This part is the frame of an optical encoder at the rear of a servo motor. Heights are from its foot; angles are seen from the rear.

- Motor: boss 54 mm in diameter and 5 mm high, four M3 screws on a 66.4 mm circle at 45 degrees.
- Spindle on the same axis, in two 8 x 16 x 5 mm bearings from 15.8 to 26 mm, to be bonded in.
- Its slot, at 9.8 to 13 mm, has to be seen while it is fitted onto a coupling.
- Glass disc, 42 mm in diameter, at 29.8 to 30.9 mm. Loose wires pass nearby at 180 degrees.
- Circuit board, 59 mm in diameter with a flat 23.8 mm from the axis at 180 degrees, underside at 32.5 mm. Three M3 screws at 0, 120 and 240 degrees and two 2 mm dowels at 90 and 270, all on a 51.6 mm circle.
- A 7 mm lamp at 90 degrees, 17.6 mm out, shines through the disc; its two wires go to the board, 23.3 mm out at 65 degrees.
- Cover: 74.5 mm inside at its foot, 71 mm at the board.
- 6,000 a year.

Everything optical hangs on one axis, so the pilot bore and the bearing seat are machined in one chucking. The rest, a cup with a deck, posts and ears, is die-cast in A380.

The cup is 60 mm outside, and its deck is 3 mm thick with the top at 27.5 mm, 2.3 mm below the disc. The bearing hub hangs under the deck. Its seat is 16.03 mm, which leaves a film for the glue, and ends in a 14 mm lip that the rear bearing is pushed against. The front one is bonded 0.2 mm away from it, so that the inner rings can be pressed toward each other for preload.

Three tapped posts and two reamed ones rise to 32.5 mm. The dowels place the detector, so the screws need only clamp. A wall stands round the disc to 0.4 mm below the board and keeps the loose wires off the glass. It has a flat on their side.

A 10 mm hole in the cup's side, at 11.5 mm, shows the spindle's slot during fitting. Two holes in the deck take the lamp and its wires.

CAD program (build123d, mm):

```python
"""Encoder base."""

import math
from build123d import *

STOCK = 0.5  # on machined faces of die castings
CAST_R = 0.5  # in their inside corners
LEAD_IN = 0.5
SLIP = 0.03  # play of the bearings in their seat, added to its bore
CLEAR = {3: 3.4, 5: 5.5}  # clearance holes, ISO 273
HOUSING_AT, HOUSING_L = 15, 87
REAR_AT = HOUSING_AT + HOUSING_L
REAR_T = 3
BOSS_D = 54
BOSS_H = 5
ENCODER_AT = REAR_AT + REAR_T
BASE_D, BASE_WALL, DECK_H, DECK_T = 60, 3.5, 27.5, 3
EAR_PCD, EAR_D, EAR_T = 66.4, 7.2, 3  # four M3 screws
POST_PCD, POST_D, POST_H, POST_THREAD = 51.6, 6.6, 32.5, 5.8  # three M3 screws
DOWEL_D = 2
DOWEL_IN = 4
DOWEL_POST_D = 5.4
GUARD_D, GUARD_T, GUARD_GAP = 58.8, 1.7, 0.4  # a wall between deck and board shuts the disc off from the harness
SIGHT_D, SIGHT_Z = 10, 11.5  # through it the spindle's slot is seen and turned onto the coupling's tongue
SMALL_BEARING, SMALL_BEARING_Z, SMALL_HUB_D, SMALL_LIP_D = (8, 16, 5), 15.8, 23, 14  # two 688
SMALL_GAP = 0.2  # between them: the outer rings are bonded first, then the inner ones under a preload of 10 N
LED_D = 7
LED_Y = 17.6
LED_WAY = (10, 21)
LED_WAY_D = 4
HUB_AT = ENCODER_AT + SMALL_BEARING_Z + 2 * SMALL_BEARING[2] + SMALL_GAP
BOARD_FLAT_X = -23.8


def polar(radius, degrees):
    return radius * math.cos(math.radians(degrees)), radius * math.sin(math.radians(degrees))


def circle_of(diameter, count, start=0):
    return [polar(diameter / 2, start + 360 * k / count) for k in range(count)]


def rounded(corners):
    """Each corner as the points where its edges end: one if it is sharp, or the start, middle and end of its arc."""
    spots = []
    for before, corner, after in zip(corners[-1:] + corners[:-1], corners, corners[1:] + corners[:1]):
        here = Vector(corner[:2])
        if len(corner) == 2:
            spots.append([here])
            continue
        a, b = (Vector(before[:2]) - here).normalized(), (Vector(after[:2]) - here).normalized()
        half, r = math.acos(a.dot(b)) / 2, corner[2]
        spots.append([here + a * (r / math.tan(half)), here + (a + b).normalized() * (r / math.sin(half) - r), here + b * (r / math.tan(half))])
    return spots


def outline(corners, plane=Plane.XZ):
    """A face through corners (a, b); a third number rounds that corner."""
    spots = rounded(corners)
    lines = [Edge.make_line(a[-1], b[0]) for a, b in zip(spots, spots[1:] + spots[:1])]
    arcs = [Edge.make_three_point_arc(*spot) for spot in spots if len(spot) == 3]
    with BuildSketch(plane) as sketch:
        make_face(lines + arcs)
    return sketch.sketch


def inside_corners(part):
    """The sharp hollow edges of a casting, which the die rounds."""
    sides = {}
    for face in part.faces():
        for edge in face.edges():
            normal = face.normal_at(edge @ 0.5)
            sides.setdefault(edge, []).append((normal, normal.cross(edge % 0.5)))
    return ShapeList(edge for edge, pair in sides.items() if pair[0][1].dot(pair[-1][0]) > 0.44)


UP = (Align.CENTER, Align.CENTER, Align.MIN)
DOWN = (Align.CENTER, Align.CENTER, Align.MAX)
EAR_HOLES = circle_of(EAR_PCD, 4, 45)
POST_HOLES = circle_of(POST_PCD, 3)
DOWEL_HOLES = circle_of(POST_PCD, 2, 90)


def sunk(sketch, top, depth, draft):
    """A pocket of this outline that narrows from its top downward."""
    with BuildPart() as pocket:
        extrude(sketch, amount=depth, taper=draft)
        mirror(about=Plane.XY.offset(top / 2), mode=Mode.REPLACE)
    return pocket.part


SMALL_HUB_Z, SMALL_LIP_Z = SMALL_BEARING_Z - 0.5, HUB_AT - ENCODER_AT
BASE_PILOT = [(BOSS_D / 2 + LEAD_IN, 0), (BOSS_D / 2, LEAD_IN), (BOSS_D / 2, BOSS_H + 0.5), (BOSS_D / 2 - 1.5, BOSS_H + 2)]
SMALL_SEAT_R = (SMALL_BEARING[1] + SLIP) / 2  # play for the glue
BASE_BEARING_SEAT = [(SMALL_SEAT_R + 0.3, SMALL_HUB_Z), (SMALL_SEAT_R, SMALL_HUB_Z + 0.3), (SMALL_SEAT_R, SMALL_LIP_Z), (SMALL_LIP_D / 2, SMALL_LIP_Z), (SMALL_LIP_D / 2, DECK_H)]


def flatted(d, flat_x):
    """A circle with a flat on the harness's side."""
    with BuildSketch() as shape:
        Circle(d / 2)
        with Locations((flat_x, 0)):
            Rectangle(d, d + 1, align=(Align.MIN, Align.CENTER), mode=Mode.INTERSECT)
    return shape.sketch


def disc_guard():
    """The wall round the code disc, on a floor that lies within the deck."""
    height = POST_H - GUARD_GAP - DECK_H
    with BuildPart() as guard:
        with BuildSketch(Plane.XY.offset(DECK_H - 1)):
            add(flatted(GUARD_D, BOARD_FLAT_X))
        extrude(amount=height + 1, taper=2.5)
        add(sunk(flatted(GUARD_D - 2 * GUARD_T, BOARD_FLAT_X + GUARD_T), DECK_H + height, height, 5), mode=Mode.SUBTRACT)
        fillet(inside_corners(guard.part), CAST_R)
        Cylinder(SMALL_HUB_D / 2, POST_H, align=UP, mode=Mode.SUBTRACT)
    return guard.part


def encoder_base_casting():
    outside, inside, under, hub, seat = BASE_D / 2, BASE_D / 2 - BASE_WALL, DECK_H - DECK_T, SMALL_HUB_D / 2, SMALL_BEARING[1] / 2 - 0.3
    with BuildPart() as casting:
        revolve(outline([(inside, -STOCK), (outside, -STOCK), (outside - 0.5, DECK_H), (SMALL_LIP_D / 2 - STOCK, DECK_H), (SMALL_LIP_D / 2 - STOCK + 0.2, SMALL_LIP_Z - STOCK), (seat - STOCK, SMALL_LIP_Z - STOCK),
                         (seat, SMALL_HUB_Z - STOCK), (hub, SMALL_HUB_Z - STOCK), (hub + 0.5, under, 1), (inside - 0.85, under, 1)]), Axis.Z)
        with BuildSketch(Plane.XY.offset(-STOCK)):
            with PolarLocations(EAR_PCD / 2 - 3, 4, 45):
                SlotOverall(EAR_D + 6, EAR_D)
            Circle(outside - 1.5, mode=Mode.SUBTRACT)
        extrude(amount=EAR_T + STOCK, taper=3)
        add(disc_guard())
        for holes, d in ((POST_HOLES, POST_D), (DOWEL_HOLES, DOWEL_POST_D)):
            with Locations(*[(x, y, DECK_H) for x, y in holes]):
                Cone(d / 2, d / 2 - 0.3, POST_H + STOCK - DECK_H, align=UP)
        with Locations(*[(x, y, under + 1) for x, y in POST_HOLES]):
            Cone(POST_D / 2 - 0.35, POST_D / 2, 5, align=DOWN)
    return casting.part


with BuildPart() as base:
    add(encoder_base_casting())
    revolve(outline([(0, -2), (40, -2), (40, 0), *BASE_PILOT, (15, BASE_PILOT[-1][1]), (15, SMALL_HUB_Z), *BASE_BEARING_SEAT, (15, DECK_H), (15, POST_H), (40, POST_H), (40, 40), (0, 40)]), Axis.Z, mode=Mode.SUBTRACT)
    with Locations(*EAR_HOLES):
        Hole(CLEAR[3] / 2)
    with Locations(*[(x, y, POST_H) for x, y in POST_HOLES]):
        Cylinder(1.5, POST_THREAD, align=DOWN, mode=Mode.SUBTRACT)  # M3
        Cylinder(1.25, POST_THREAD + 2, align=DOWN, mode=Mode.SUBTRACT)
    with Locations(*[(x, y, POST_H) for x, y in DOWEL_HOLES]):
        Cylinder(DOWEL_D / 2, DOWEL_IN + 0.5, align=DOWN, mode=Mode.SUBTRACT)
        Cylinder(DOWEL_D / 2 - 0.1, DOWEL_IN + 1.2, align=DOWN, mode=Mode.SUBTRACT)
    with BuildSketch(Plane.YZ.offset(BASE_D / 2)):
        with Locations((0, SIGHT_Z)):
            Circle(SIGHT_D / 2)
    extrude(amount=-2 * BASE_WALL, mode=Mode.SUBTRACT)
    with Locations((0, LED_Y)):
        Hole(LED_D / 2 + 0.05)
    with Locations(LED_WAY):
        Hole(LED_WAY_D / 2)

result = base.part
```
